An electric press cylinder pushes a 129.9 mm chromed rod out through a gland holder. This part closes the holder's front, carries the wiper and keeps the rod seal in.

- Holder: face 182 mm across, with an M148 x 1.5 socket 13 mm deep. The rod seal lies behind the socket in a 142 mm bore.
- 22 M8 screws sit on a 165 mm circle in the holder's face. Their 13 mm heads end 0.5 mm below it.
- Wiper: pressed into a 142 mm seat, 7 mm deep, open to the front.
- A set screw in the holder meets the thread 6 mm behind the holder's face.
- It bears no thrust, only seal friction.
- A fitter must be able to change the rod seal with the rod in place. The rod's end cap is 129.9 mm across.
- Workshop air, some dust. 40 a year.

The job is to hold two seals and come off easily, so a plain turned ring of zinc-plated C45 is enough.

The 178 mm head just reaches over the 22 screw heads (165 + 13) and traps them. It is 5 mm thick, with a 3.5 mm chamfer in front. The threaded neck is 12.5 mm long, 0.5 short of the socket's floor, so the head seats first. Its end closes the rod seal's groove. A relief 3 mm wide behind the head gives the threading tool somewhere to run out.

The wiper's seat is 142 mm by 7 deep. Behind it the bore is 130.6 mm, which clears rod and end cap by 0.35 mm all round. The gland can therefore be drawn off over the cap.

Two 6 mm holes through the head take a face spanner. They lie on an 81 mm radius, outside the thread.

The part in FreeCAD (millimetres):

```python
"""Gland. z runs to the rear from the front of its head; the holder's face is at z = 5."""

import math
import FreeCAD as App
import Part
from FreeCAD import Vector

EDGE = 0.5  # lead-in on every turned edge


def polar(radius, angle):
    return radius * math.cos(math.radians(angle)), radius * math.sin(math.radians(angle))


ROD_D = 130
SEAL_D = 142
SEAL_W = 7
GLAND_THREAD, GLAND_SOCKET, THREAD_RELIEF = (148, 1.5), 13, 3
GLAND_D, GLAND_HEAD, GLAND_NECK = 178, 5, GLAND_SOCKET - 0.5
GLAND_L = GLAND_HEAD + GLAND_NECK
GLAND_BORE = ROD_D + 0.6
GLAND_RELIEF = GLAND_THREAD[0] - 2
GLAND_OUT = [
    (GLAND_D / 2 - 3.5, 0),
    (GLAND_D / 2, 3.5),
    (GLAND_D / 2, GLAND_HEAD - EDGE),
    (GLAND_D / 2 - EDGE, GLAND_HEAD),
    (GLAND_RELIEF / 2, GLAND_HEAD),
    (GLAND_RELIEF / 2, GLAND_HEAD + THREAD_RELIEF),
    (GLAND_THREAD[0] / 2, GLAND_HEAD + THREAD_RELIEF),
    (GLAND_THREAD[0] / 2, GLAND_L - EDGE),
    (GLAND_THREAD[0] / 2 - EDGE, GLAND_L),
]
GLAND_IN = [
    (SEAL_D / 2 + EDGE, 0),
    (SEAL_D / 2, EDGE),
    (SEAL_D / 2, SEAL_W),
    (GLAND_BORE / 2 + EDGE, SEAL_W),
    (GLAND_BORE / 2, SEAL_W + EDGE),
    (GLAND_BORE / 2, GLAND_L - EDGE),
    (GLAND_BORE / 2 + EDGE, GLAND_L),
]
GLAND_PINS = [polar(81, a) for a in (-67.5, -7.5)]  # for a face spanner, 60 degrees apart, both to one side of the rod
PIN_D = 6

outline = GLAND_OUT + GLAND_IN[::-1]
section = Part.Face(Part.makePolygon([Vector(r, 0, z) for r, z in outline + outline[:1]]))
gland = section.revolve(Vector(0, 0, 0), Vector(0, 0, 1), 360)

for x, y in GLAND_PINS:
    gland = gland.cut(Part.makeCylinder(PIN_D / 2, GLAND_HEAD, Vector(x, y, 0)))

result = gland
Part.show(result)
```
